The robot's head is made of thin formed shells that meet in a seam behind the face. We need an internal part that joins them there and keeps the section true.

Datum: the seam plane, with the head's centreline at ear height as origin. The shells are 3 mm ABS. By the supplied curve, their inside reaches about 117 mm up and 126 mm down on the centreline, and narrows toward the face. Each ear has a flat back at 151 mm to the side, and is bonded on here.

A neck block, 90 mm wide, butts against the rear face from the bottom skin up to −106 mm. The eyes' cables pass through the middle. A push on the head can reach 75 N. 100 a year, one for each head.

Since the face shell ahead of the seam and the crown and throat shells behind it are all glued to one edge, the part straddles the seam: 6 mm ABS sheet, 3 mm on either side. I rout it square-edged to the skin's section at its front face. That section is the smaller one, so the rib slides into the face shell without forcing it.

The sides are cut straight at ±150.9 mm, which gives the ears a flat edge with 0.1 mm for adhesive.

A 262 × 196 mm window with 55 mm corners passes the cables and leaves a ring. The ring is about 20 mm wide at the sides, 19 mm at the top and 28 mm at the bottom. The deeper bottom reaches up to −98 mm and so backs the neck block over its full height. No holes are needed, as every joint is bonded.

CAD program (OpenSCAD, mm):

```openscad
// Front head rib, drawn as seen from the front: x to the side, y up, z forward. The origin lies in its rear face, 3 mm behind the seam.

$fn = 192;

WALL = 3;  // formed ABS shells
GLUE = 0.1;  // bond line
HEAD_Z = 1178;  // the ears' height
FACE_X = 55;
// y, cheek, back, top, bottom, crease, scale of the rounding
HEAD = [[40, 183, -112, 1299, 1050, 1100, 1], [105, 146, -106, 1297, 1056, 1100, 1], [149, 125, -86, 1276, 1069, 1100, 0.85],
        [157, 74, -60, 1249, 1088, 1106, 0.55], [163, 52, -42, 1230, 1125, 1138, 0.3], [164, 40, -14, 1208, 1148, 1158, 0.18]];
BROW_R = 76;
BROW_LEAN = 31;
CHIN = 12;
CREASE_BLEND = 5;
RIB_T = 6;
HEAD_RIB_WINDOW = [262, 196, 55];  // width, height, radius
BAFFLE_Y = 151;
STEP = 1e-4;

// One row of the head's cage: over the brow, down the face, back under the chin and up the rear.
function ring(y, row) =
    let (cheek = row[1], back = row[2], top = row[3], bottom = row[4], crease = row[5], f = row[6],
         r = BROW_R * f, lean = BROW_LEAN * f, chin = CHIN * f,
         side = [
             [cheek - lean - r - 40 * f, top + f],
             [cheek - lean, top - 5 * f],
             [cheek - 0.8 * lean, top - r],
             [cheek - 0.38 * lean, (top + crease) / 2 - 10 * f],
             [cheek, crease + CREASE_BLEND * f],
             [cheek, crease],
             [cheek - 0.15 * chin, crease - CREASE_BLEND * f],
             [cheek - chin, bottom + 4 * f],
             [cheek - chin - 30 * f, bottom + 2 * f],
             [0, bottom - 3 * f],
             [back + r * 0.9, bottom],
             [back + 8 * f, bottom + 8 * f],
             [back, (top + bottom) / 2],
             [back + 8 * f, top - 8 * f],
             [back + r * 0.9, top]
         ])
    [for (p = side) [p[0], y, p[1]]];

CAGE = concat([for (i = [len(HEAD) - 1 : -1 : 0]) ring(-HEAD[i][0], HEAD[i])],
              [for (row = HEAD) ring(row[0], row)]);
AROUND = len(CAGE[0]);

// The uniform cubic B-spline's weights
function weights(f) = [pow(1 - f, 3), 3 * pow(f, 3) - 6 * f * f + 4, 1 + 3 * f * (1 + f - f * f), pow(f, 3)] / 6;

// The head's skin: u counts points around a row, v counts rows.
function skin(u, v) =
    let (i = floor(u), j = floor(v), a = weights(u - i), b = weights(v - j))
    b * [for (n = [0 : 3]) a * [for (m = [0 : 3]) CAGE[j + n - 1][(i + m - 1 + AROUND) % AROUND]]];

// so far inside that skin
function inside(u, v, inset) =
    let (p = skin(u, v), n = cross(skin(u + STEP, v) - p, skin(u, v + STEP) - p))
    p - n / norm(n) * inset;

// The inner skin's point at x on row v, between u = lo (behind x) and u = hi (ahead of it)
function at_x(x, v, lo, hi, n = 30) =
    let (mid = (lo + hi) / 2, p = inside(mid, v, WALL))
    n == 0 ? [p[1], p[2] - HEAD_Z]
    : p[0] < x ? at_x(x, v, mid, hi, n - 1)
    : at_x(x, v, lo, mid, n - 1);

x = FACE_X + RIB_T / 2;
DENSITY = 16;  // outline points per row of the cage
FIRST = 2 * DENSITY;  // these rows reach just past the baffles
LAST = 9 * DENSITY;

module outline() {
    polygon(concat(
        [for (i = [FIRST : LAST]) at_x(x, i / DENSITY, -3, 5)],  // top
        [for (i = [LAST : -1 : FIRST]) at_x(x, i / DENSITY, 12, 5)]  // bottom
    ));
}

module window() {
    r = HEAD_RIB_WINDOW[2];
    offset(r = r)
        square([HEAD_RIB_WINDOW[0] - 2 * r, HEAD_RIB_WINDOW[1] - 2 * r], center = true);
}

linear_extrude(height = RIB_T)
    difference() {
        intersection() {
            outline();
            square([2 * (BAFFLE_Y - GLUE), 1000], center = true);
        }
        window();
    }
```
